- Holds disinfectant (hypochlorous acid or 1.5% hydrogen peroxide) in a moving robot: 11 L below a level 163 mm above its cradle.
- Datum: the lid's axis at the cradle's top; y rearward. The cradle has a 174 mm hole round this axis, with 40 mm of room below its top.
- Pump and floats go in with a 148 mm lid on a flat top, 180 mm up. They need a 108 mm mouth; eight M4 rivet nuts (6 mm holes) sit at radius 64.
- Also in the top: filler grommet, 40 mm hole at (0, 143); vent spigot, 20 mm at (70, 122).
- Drain elbow: 12 mm hole at (−30, 16), at the lowest point.
- Two straps cross the top at y ±88.
- Room: x ±127, y from −155 (from −142 in the lowest 8 mm, where a bracket's foot stands on the cradle), all within radius 200.
- Almost all the liquid must be usable. Ramps of 5 degrees, braking, sills.
- 300 a year.

The liquid calls for a plastic that it does not attack, and 300 a year calls for a cheap mould. Rotationally moulded HDPE with a 4 mm wall gives both, in one hollow piece. The mouth and the small holes are cut afterwards.

The plan is 244 × 312 mm, set 26 mm to the rear of the lid's axis. Its 62 mm corners keep it within a radius of 196 mm. Inside, about 67,000 mm² × 159 mm is 10.6 L. The sump adds 0.5 L, and the pump and pipes take back a little, so the level marks 11 L.

The sump hangs through the cradle's hole, 172 mm wide and 32 mm deep, with 45 degree sides. Pump and drain stand at its bottom, so the wide floor above runs empty. At sharp edges a rotationally moulded wall comes out thin or bridged, so the sump's rim has an outside radius of 3 mm and the edge of its bottom one of 6 mm. The rim's radius reaches 0.2 mm past the edge of the cradle's hole, but there it stands only 0.01 mm below the floor, so the tank still sits flat.

A vertical flute, 20 mm deep, in each long side stiffens the wall. The two leave 196 of the 236 mm inside open, so they hardly slow the slosh. With 13 mm of air over the full mark, braking throws liquid against the top: the seals there must hold it, and the vent's hose must rise from its spigot. The top stays flat for the lid's seal.

The model, in build123d:

```python
"""Tank. Its origin lies at the cradle's top, 26 mm behind the lid's axis."""

from functools import cache
from math import cos, radians, sin, tan
from build123d import *

def pair(x, at=(0, 0)):
    return [(at[0] - x, at[1]), (at[0] + x, at[1])]


SPILL_AT = (137, 122)
SPILL = (20, 16)
TANK, TANK_Y, TANK_CORNER, TANK_EDGE, TANK_WALL = (244, 312, 180), 26, 62, 12, 4  # 11.9 L inside
BAFFLE_R, BAFFLE_DEPTH = 26, 20  # flutes in the tank's sides
SUMP_D, SUMP_H = 172, 32  # under the mouth; pump, overflow pipe and lower float stand in it, so that the tank above runs empty
SUMP_RIM_R, SUMP_EDGE_R = 3, 6  # outside, at the sump's rim and round its bottom, so that the moulded wall comes out even
SUMP_X = -30
SUMP_Y = 16
SUMP_HOLE = 12
TANK_MOUTH = 108
TANK_SCREWS = 8
TANK_SCREW_R = 64
SPILL_SPIGOT_AT = (70, SPILL_AT[1])
FILLER_Y = 143
FILLER_SEAL_D = 40
RIVET_NUT = (6, 15)
CUT = Mode.SUBTRACT
DOWN = (Align.CENTER, Align.CENTER, Align.MAX)


def circle_of(count, r, start=0):
    return [(r * cos(radians(start + 360 * k / count)), r * sin(radians(start + 360 * k / count))) for k in range(count)]


def holes(points, d, depth, plane=Plane.XY):
    """Plain holes that reach depth to both sides of the plane."""
    with Locations(*(plane.location * Pos(p) for p in points)):
        Cylinder(d / 2, 2 * depth, mode=CUT)


TANK_SCREW_POINTS = circle_of(TANK_SCREWS, TANK_SCREW_R)


@cache
def tank_body(inset=0):
    """The tank as a solid, about the middle of its floor; the flutes stiffen it."""
    slope = inset * tan(radians(22.5))
    with BuildPart() as body:
        with BuildSketch(Plane.XY.offset(inset)) as plan:
            RectangleRounded(TANK[0], TANK[1], TANK_CORNER)
            with Locations(*pair(TANK[0] / 2 + BAFFLE_R - BAFFLE_DEPTH)):
                Circle(BAFFLE_R, mode=CUT)
            fillet([v for v in plan.vertices() if abs(v.Y) < BAFFLE_R and abs(v.X) > TANK[0] / 2 - 1], TANK_EDGE + 4)
            if inset:
                offset(amount=-inset)
        extrude(amount=TANK[2] - 2 * inset)
        fillet(body.edges().group_by(Axis.Z)[0] + body.edges().group_by(Axis.Z)[-1], TANK_EDGE - inset)
        with Locations((0, -TANK_Y, inset)):
            Cone(SUMP_D / 2 - SUMP_H - slope, SUMP_D / 2 - slope, SUMP_H, align=DOWN)
        fillet(body.faces().filter_by(Plane.XY).sort_by(Axis.Z)[1].inner_wires().edges(), SUMP_RIM_R + inset)
        fillet(body.edges().group_by(Axis.Z)[0], SUMP_EDGE_R - inset)
    return body.part


top = Plane((0, -TANK_Y, TANK[2]))
with BuildPart() as tank:
    add(tank_body())
    add(tank_body(TANK_WALL), mode=CUT)
    holes([(0, 0)], TANK_MOUTH, 2 * TANK_WALL, top)
    holes([(0, FILLER_Y)], FILLER_SEAL_D, 2 * TANK_WALL, top)
    holes(TANK_SCREW_POINTS, RIVET_NUT[0], 2 * TANK_WALL, top)
    holes([SPILL_SPIGOT_AT], SPILL[0], 2 * TANK_WALL, top)
    holes([(SUMP_X, SUMP_Y - TANK_Y)], SUMP_HOLE, 2 * TANK_WALL, Plane.XY.offset(-SUMP_H))

result = tank.part
```
